- In a robot joint, this part keeps the gear's grease out of the motor. It holds a bought shaft seal, 38 × 48 × 4 mm, on a 38 mm shaft that turns at up to 3,030 rpm.
- Datum: the gear's fixed end face, positive toward the motor.
- The gear's end is a ring with a 90 mm bore. Inside it a fixed steel web lies at −2.7 mm, with a 62.4 mm hole in its middle.
- The housing covers the ring's inner edge with a recess 94.4 mm across and 1.1 mm deep.
- Motor windings begin at +2 mm.
- The seal goes in from the motor's side. The part must stay concentric with the gear, and must not be able to drop into it.
- It carries no load but the seal's drag and pressing force.
- 4,500 a year.

The seal and a floor under it need 6 mm, but web and windings are only 4.7 mm apart. So the seal sits in a hub, 52 mm across, that dips through the web's 62.4 mm hole to −6 mm. A 2 mm floor under the seal takes the pressing force, and its 40 mm bore clears the shaft by 1 mm.

From the hub a web only 1 mm thick runs out to the gear's bore, 1.7 mm clear of the steel. Its edge is 89.92 mm across, which centres it and leaves 0.04 mm all round for adhesive.

A flange, 94 mm across and 1 mm thick, lies on the gear's face, so the plate can't drop in. The housing's recess leaves it 0.1 mm, so it can't come out either, even if the bond fails.

Every surface is round about one axis, so it is turned from aluminium bar.

CAD program (build123d, mm):

```python
"""Large seal plate. Heights count from the joint's output face: the brief's datum, the gear's end face, is at z = 41.5, and +z points toward the motor."""

import math
from build123d import *

class Size:
    """The sizes of one joint. Radii are about its axis, heights from its output face; the port looks along +x.
    slip_spring, wave_spring: outer radius, width, strip, nested turns, free height, newtons as fitted. circlip, DIN 471: thickness, radius of the groove, width, height of the lugs.
    spoke: width at the root and halfway, root radius. bearing_flange: radius, thickness.
    top_posts: where the cap's screws seat on a post above the guard plate; the others seat on the plate itself."""

    def __init__(self, **sizes):
        vars(self).update(sizes)
        self.mouth = self.rim + self.gap
        self.inner = self.r - self.wall
        self.stack_foot = self.coil_foot + self.coil_end
        self.stack_top = self.stack_foot + self.stack
        self.rear_bearing = self.deck + PINCH - self.bearing[2]
        self.fence = self.star_r + FENCE_GAP
        self.board = self.deck + POST_LONG
        self.guard = self.board + BOARD_T + POST_SHORT
        self.cap_seats = {angle: self.guard + GUARD_T + POST_SHORT * (angle in self.top_posts) for angle in self.posts}


BOND = 0.04
LEAD_IN = 0.5
EDGE = 0.3
DRILL_POINT = 140
SEAL_W = 4
SEAL_PLATE_T = 1
SEAL_LAP = 2
PINCH = 0.1
FENCE_GAP = 2
POST_LONG = 15
POST_SHORT = 10
BOARD_T = 1.6
GUARD_T = 1
LARGE = Size(
    name="Large", r=59, neck=58, out=68, port=68, rim=3.5, gap=5.5, nose=56.4, band=1,
    brow=107, slope=21, top=144, dome=210, dome_shift=38, edge=13, taper=5, posts=(45, 135, 225, 315), top_posts=(45, 315), post_r=50, panel=False,
    screw=4, bolt_r=50.5, bolt_step=30, bolt_length=10, twist=11, keyhole=9, pilot=45, align_length=16,
    wall=4, port_ring=12, shelf=55.5, pot=46.5, ceiling=79, deck=88.5,
    gear=25, gear_r=55, gear_bolt_r=51, gear_screws=12, gear_length=30, race=45, race_foot=18.5, brim=38.2, seat=41.5,
    spline_r=42.5, spline_bolt_r=38.5, spline_foot=7.5, spline_top=19.5, teeth_r=31.8,
    wave_bore=14.5, wave_r=19, seal_r=24, wave_top=54.5, bearing=(17.5, 23.5, 7), axle=(8.5, 10), shaft_bore=10.5,
    stator_r=42.5, air_r=31.5, rotor_r=25.5, ledge=2, coil_foot=43.5, coil_end=5.5, stack=23, lead_y=-16, lead_hole=10,
    bearing_flange=(25, 1.5), retainer_bolt_r=28.5, fence_w=50, wave_spring=(23.2, 3, 0.5, 1, 2.3, 48), coil_r=6, coil_turns=2,
    tip=12.5, clutch_r=17, spokes=2, spoke=(8.5, 6.1, 8), slip_spring=(17.5, 4.75, 0.35, 6, 3.75, 300), circlip=(1.2, 11.95, 3, 4.4),
    pin_r=47, star_r=45.2, wheel_r=27, magnet_r=28, pole_pairs=64, board_r=54, board_flat=45, guard_r=28, grommet_at=50, wire_slot=5,
    plugs={"J1": (37, 15), "J2": (18, 40), "J3": (2, 38), "J4": (-38, -14), "J5": (37, -15), "J6": (-38, 14)},
    rated=108, peak=150,
)


def tan(angle):
    return math.tan(math.radians(angle))


def broken(corners):
    """The points of an outline (r, z); a third number breaks that corner by a chamfer."""
    points = []
    for before, corner, after in zip(corners[-1:] + corners[:-1], corners, corners[1:] + corners[:1]):
        here = Vector(*corner[:2])
        ends = [here + (Vector(*p[:2]) - here).normalized() * corner[2] for p in (before, after)] if len(corner) > 2 else [here]
        points += [(p.X, p.Y) for p in ends]
    return points


def section(corners):
    with BuildSketch(Plane.XZ, mode=Mode.PRIVATE) as sketch:
        with BuildLine():
            Polyline(*broken(corners), close=True)
        make_face()
    return sketch.sketch


def cut_holes(*patterns):
    for holes in patterns:
        d, depth = holes.drill
        point = 0 if holes.through or holes.kind == "flat" else d / 2 / tan(DRILL_POINT / 2)
        pilot = [(d / 2, holes.depth), (d / 2, depth)] if depth > holes.depth else []
        mouth = [(holes.d / 2 + holes.sink, 0)] if holes.sink else []
        outline = section([(0, 0), *mouth, (holes.d / 2, holes.sink), (holes.d / 2, holes.depth), *pilot, (0, depth + point)])
        bit = Solid.revolve(outline.face(), 360, Axis.Z)
        add([Plane(at, z_dir=holes.way) * bit for at in holes.at], mode=Mode.SUBTRACT)


def turned(corners, *patterns):
    """A round piece: its half section revolved, then its holes."""
    with BuildPart() as piece:
        revolve(section(corners), Axis.Z)
        cut_holes(*patterns)
    return piece.part


def seal_plate_section(j):
    """Shuts the gear's grease off from the motor. It is centred in the bore of the ring at the gear's end, and its flange lies on that ring's face, under the housing."""
    r, hub, foot, floor, top = j.race - BOND, j.seal_r + 2, j.seat - SEAL_W - 2, j.seat - SEAL_W, j.seat + SEAL_PLATE_T
    return [
        (j.wave_r + 1, foot, EDGE), (hub, foot, EDGE), (hub, j.seat - SEAL_PLATE_T), (r, j.seat - SEAL_PLATE_T, EDGE), (r, j.seat),
        (j.race + SEAL_LAP, j.seat), (j.race + SEAL_LAP, top, EDGE), (j.race - SEAL_LAP, top), (j.race - SEAL_LAP, j.seat),
        (j.seal_r, j.seat, LEAD_IN), (j.seal_r, floor), (j.wave_r + 1, floor),
    ]


j = LARGE

result = turned(seal_plate_section(j))
```
